At the rear of a flooded pool robot, two of these trim its weight under water.
- Each must lift at least 0.5 N, down to 3 m.
- Datum: the axis of a round plastic post, and z up from the pool floor.
- The post is 19.4 mm across at z 100 and 17.8 mm at z 140, and ends at z 150, where another part sits on it. The float is fitted from above before that part, and must hold by itself in any attitude.
- Ahead of the axis, the edge of a sealed box lies 20 mm away at z 101 to 107.
- Behind it, a sloping shell is about 20 mm away at z 140 and further off below.
- To the side there is more than 50 mm.
- Chlorinated water, up to 35 °C, no sun.
- 60,000 a year.

Half a newton needs a little over 50 cm³ of something very light. A hollow moulding would have to be welded and could leak. Closed-cell foam can't fill up, so I expand it to shape in a shut mould.

Front and rear are tight and the sides are free, so the block is 60 mm wide and 34 mm deep. It is 40 mm high. Less its bore, it holds about 69 cm³. At 0.11 g/cm³ it lifts 69 × 0.89 = 61 g, or 0.6 N. How much it gives at 3 m is still to be tested.

It keeps 3 mm to the box's edge. The upper edges are rounded by 3 mm, where the shell slopes in.

The bore has the same taper as the post and is 6% smaller. Pushed down, the foam stretches and grips, and no clip or glue is needed. The taper is too slight to set how far down it goes: 5 mm more adds only 1% of stretch. So it is pushed down until its top lies 10 mm below the post's end.

CAD program (CadQuery, mm):

```python
"""Tail float. Here z = 0 is its underside, which sits 100 mm above the pool floor; the tower is the round post that it grips."""

from math import radians, tan
import cadquery as cq


def lean(height, draft=1.0):
    return abs(height) * tan(radians(draft))


HULL_Z = 82
HULL_R = 72
FLOOR_Z = HULL_Z - HULL_R
TOWER_FOOT_D, TOWER_DRAFT = {"front": 25, "rear": 23}, 1.15
FLOAT_L, FLOAT_W, FLOAT_Z = 60, 34, (100, 140)

low, high = FLOAT_Z
plan = cq.Sketch().rect(FLOAT_L, FLOAT_W).vertices().fillet(5).reset()
part = (
    cq.Workplane("XY")
    .placeSketch(plan)
    .extrude(high - low, taper=0.75)
    .faces(">Z")
    .edges()
    .fillet(3)
)

bore_d = 0.94 * (TOWER_FOOT_D["rear"] - 2 * lean(low - FLOOR_Z, TOWER_DRAFT))  # 6% under its tower
bore = cq.Workplane("XY").circle(bore_d / 2).extrude(high - low, taper=TOWER_DRAFT)

result = part.cut(bore)
```
